A servo motor's rotor has two iron cores in line on one shaft, each with eight magnets round it. Design the iron. Datum: the shaft's axis.

- Shaft: 22.04 mm; cores are pressed on. One key, 3 mm wide and standing 1.2 mm out of the shaft, reaches into both.
- Magnets: 38° arcs, inner radius 15.5 mm, 25.4 mm long, bonded on. They need even spacing while the adhesive cures.
- The stator has twelve teeth, so torque ripple repeats every 15°. The second core's magnets must lie half that, 7.5°, round from the first core's.
- The rotor turns in step with the field, so flux in this iron is nearly steady.
- 6000 rpm, 7.82 N m peak, up to about 120 °C.
- Iron for 40,000 cores a year, at low cost.

Steady flux causes little eddy loss, so thin electrical sheet would be wasted here. Plain DC01, 1.5 mm thick, does the work, and 17 varnished sheets bond into a core of 25.5 mm.

Each sheet is a ring of 31 mm outside and 22 mm bore, which gives a 0.04 mm press on the shaft. Between 38° magnets at 45° pitch there is a gap of 1.9 mm. A rib 1.7 mm wide and 0.8 mm high stands in each gap and spaces the magnets during bonding.

The key's notch is 3.05 mm wide and 1.4 mm deep, which clears the key by 0.2 mm and leaves 3.1 mm of iron outside it. It sits 3.75° off the middle of a pole. Turn one core end for end on the same key and its poles move to the other side, 7.5° in all. One stamping die therefore makes both cores.

CAD program (CadQuery, mm):

```python
"""Rotor lamination."""

import math
import cadquery as cq

TEETH = 12
POLES, STACKS = 8, 2
CORE_OD, CORE_BORE = 31, 22
CORE_SHEET = 1.5
SKEW = 360 / math.lcm(TEETH, POLES) / STACKS  # half a cogging period; the cores lie back to back on one key
CORE_NOTCH_W, CORE_NOTCH_DEPTH = 3.05, 1.4


def core_notch():
    return (
        cq.Workplane("XY")
        .center(CORE_BORE / 2 + CORE_NOTCH_DEPTH - CORE_NOTCH_W / 2, 0)
        .rect(CORE_NOTCH_W, CORE_NOTCH_W)
        .extrude(CORE_SHEET)
        .edges("|Z")
        .fillet(0.3)
    )


# ribs that space the magnets, half the skew off the notch
ribs = (
    cq.Workplane("XY")
    .polarArray(CORE_OD / 2, 180 / POLES + SKEW / 2, 360, POLES)
    .rect(1.6, 1.7)
    .extrude(CORE_SHEET)
    .edges("|Z")
    .fillet(0.3)
)

lamination = (
    cq.Workplane("XY")
    .circle(CORE_OD / 2)
    .circle(CORE_BORE / 2)
    .extrude(CORE_SHEET)
    .union(ribs)
    .cut(core_notch())
)

result = lamination
```
